In a drawing toy's linkage this link joins the right elbow to the pen holder, 119 mm away. It turns freely at both ends and must not droop or rattle visibly.

Datum: elbow axis, at the underside of the upper arm; x toward the pen, z up; mm.

- Elbow: a pin, 6 across, stands down to z -2.4. A screw with a flange 8 across is tightened against its end.
- A snap-in plug hides the screw from below: face 11.4 across and 1.2 thick, with two opposite tongues, 36° wide, whose barbs catch 5.7 from that face.
- Pen holder at x 119: an upright journal, 15.2 across at its foot and tapering by 0.6° a side to 15.0 at its top. The space along it is z -5.8 to 5.7, between a flange below and the left forearm's ring above.
- The upper arm passes over the elbow end, so stay below z 0 there.
- Loads: 0.2 N along the link while drawing; a hand on the pen adds 2.5 N up or down at x 119.
- 100,000 a year, indoors.

Both ends turn slowly under light loads, so ABS running on plain moulded bores will do, and no bushes are needed. The pin and the journal are ABS too, and that pair squeaks and wears when dry, so both ends get a grease that is safe for ABS. The link is one moulding, parted in the middle of its bar, without slides.

The bar is 11 x 5.6 mm with round flanks and two shallow flutes underneath. A hand on the pen bends it by 2.5 N x 119 mm = 300 N mm, which is under 10 MPa.

Droop at the pen starts at the elbow. The eye has 0.2 mm of end play between the upper arm, which it touches at its rim, and the screw's flange, which it touches on the other side of the pin, 13 mm away. The link alone can so sink by 0.2 x 119 / 13 = 1.8 mm, a slope of 0.9° that hardly shows. The pen holder ties it to the left forearm, and does that only as well as the ring is guided. The ring therefore fills the space along the journal: it is 11.3 mm tall, twice the bar, with 0.1 mm free at each end. Its bore tapers with the journal, and has 0.25 mm of play all the way up.

The elbow's eye is 18 mm across. Its floor is 2.2 mm thick, so the 2.4 mm pin stands proud and the screw's flange can't clamp it. The bore there is 6.2 mm. Below the floor, a recess takes the screw's head and the plug, whose tongues pass two windows and catch on the floor's upper edge.

The model, in CadQuery:

```python
"""Right forearm. From the elbow along +X; its origin lies in the middle of the bar, 2.9 below the brief's datum. Its tall ring turns on the pen holder's journal."""

import math
import cadquery as cq

DRAFT = 1  # degrees, on faces that show
RIB_DRAFT = 0.6  # degrees, on ribs, posts and bores
SEAT_PLAY = 0.2  # on the diameter of seats
LAP = 0.1  # end play between faces that turn on each other
FOREARM = 119
BAR_W, BAR_T = 11, 5.6
GROOVE_W, GROOVE_Y, GROOVE_DEPTH = 2.2, 1.8, 1  # two shallow flutes under the bar
BLEND_R = 2.5  # where a bar runs into an eye
EYE_D, PLUG_D = 18, 11.4
PIN_D = 6
PIN_PLAY = 0.2
EYE_FLOOR = 2.2
SNAP_T = 0.9
SNAP_ANGLE = 36
SNAP_BARB = 0.35
HUB_D = 21.2
TUBE_JOURNAL_D, HUB_PLAY = 15.2, 0.25  # inside the right forearm's ring
LEVEL = BAR_T + LAP  # from one link's middle to the next


def lean(height, angle=RIB_DRAFT):
    """What a drafted face gains over that height."""
    return abs(height) * math.tan(math.radians(angle))


def polar(radius, angle):
    return radius * math.cos(math.radians(angle)), radius * math.sin(math.radians(angle))


def turned(points, x=0):
    """Revolves a polygon about the vertical through x."""
    return cq.Workplane("XZ", origin=(x, 0, 0)).polyline(points).close().revolve(360, (0, 0), (0, 1))


def sector(inner, outer, start, end, root, tip):
    """A piece of a ring about Z, between two angles."""
    middle = (start + end) / 2
    return (
        cq.Workplane("XY", origin=(0, 0, root))
        .moveTo(*polar(outer, start))
        .threePointArc(polar(outer, middle), polar(outer, end))
        .lineTo(*polar(inner, end))
        .threePointArc(polar(inner, middle), polar(inner, start))
        .close()
        .extrude(tip - root)
    )


def blends(radius):
    """The two blends of a bar that leaves an eye of that radius along +X."""
    y = BAR_W / 2 + BLEND_R
    x = math.sqrt((radius + BLEND_R) ** 2 - y**2)
    flat = (BAR_W - BAR_T) / 2
    blend = (
        cq.Workplane("YZ", origin=(x, 0, 0))
        .moveTo(GROOVE_Y / 2, -BAR_T / 2)
        .lineTo(flat, -BAR_T / 2)
        .threePointArc((BAR_W / 2, 0), (flat, BAR_T / 2))
        .lineTo(GROOVE_Y / 2, BAR_T / 2)
        .close()
        .revolve(math.degrees(math.atan2(x, y)) - 4, (y, 0), (y, -1))
        .cut(cq.Workplane("XY").cylinder(2 * BAR_T, radius - 1))
    )
    return blend.union(blend.mirror("XZ"))


def forearm_bar(end):
    """A forearm's bar, from its elbow's eye into the pen hub's ring."""
    root = PLUG_D / 2 + 0.5
    bar = cq.Workplane("YZ", origin=(root, 0, 0)).slot2D(BAR_W, BAR_T).extrude(end - root)
    start = EYE_D / 2 + 4
    section = (
        cq.Sketch()
        .push([(-GROOVE_Y, -BAR_T / 2), (GROOVE_Y, -BAR_T / 2)])
        .trapezoid(GROOVE_W, 2 * GROOVE_DEPTH, 90 - 3 * DRAFT)
    )
    grooves = cq.Workplane("YZ", origin=(start, 0, 0)).placeSketch(section).extrude(FOREARM - HUB_D / 2 - 4 - start)
    return bar.union(blends(EYE_D / 2)).cut(grooves)


def elbow_eye():
    """A forearm's eye at the origin, with the recess for screw and plug below."""
    top, floor = BAR_T / 2, BAR_T / 2 - EYE_FLOOR
    pin_r, plug_r = (PIN_D + PIN_PLAY) / 2, (PLUG_D + SEAT_PLAY) / 2
    eye = turned([
        (pin_r + 0.3, top),
        (EYE_D / 2 - 0.05, top),
        (EYE_D / 2, 0),
        (EYE_D / 2 - 0.045, 0.3 - top),
        (EYE_D / 2 - 0.35, -top),
        (PLUG_D / 2 + 0.3, -top),
        (plug_r, 0.3 - top),
        (plug_r - lean(BAR_T - EYE_FLOOR), floor),
        (pin_r, floor),
        (pin_r, top - 0.3),
    ])
    for middle in (90, 270):  # through the floor; the plug's tongues catch on its far side
        eye = eye.cut(sector(PLUG_D / 2 - SNAP_T - SNAP_BARB - 0.15, plug_r, middle - SNAP_ANGLE / 2 - 3, middle + SNAP_ANGLE / 2 + 3, -BAR_T / 2, BAR_T / 2))
    return eye


top, bore_r = LEVEL + BAR_T / 2, (TUBE_JOURNAL_D + HUB_PLAY) / 2
ring = turned([
    (bore_r + 0.3, -BAR_T / 2),
    (HUB_D / 2 - 0.05, -BAR_T / 2),
    (HUB_D / 2, 0),
    (HUB_D / 2 - lean(top), top),
    (bore_r - lean(top + BAR_T / 2), top),
    (bore_r, 0.3 - BAR_T / 2),
], FOREARM)

result = forearm_bar(FOREARM - bore_r - 0.6).union(elbow_eye()).union(ring)
```
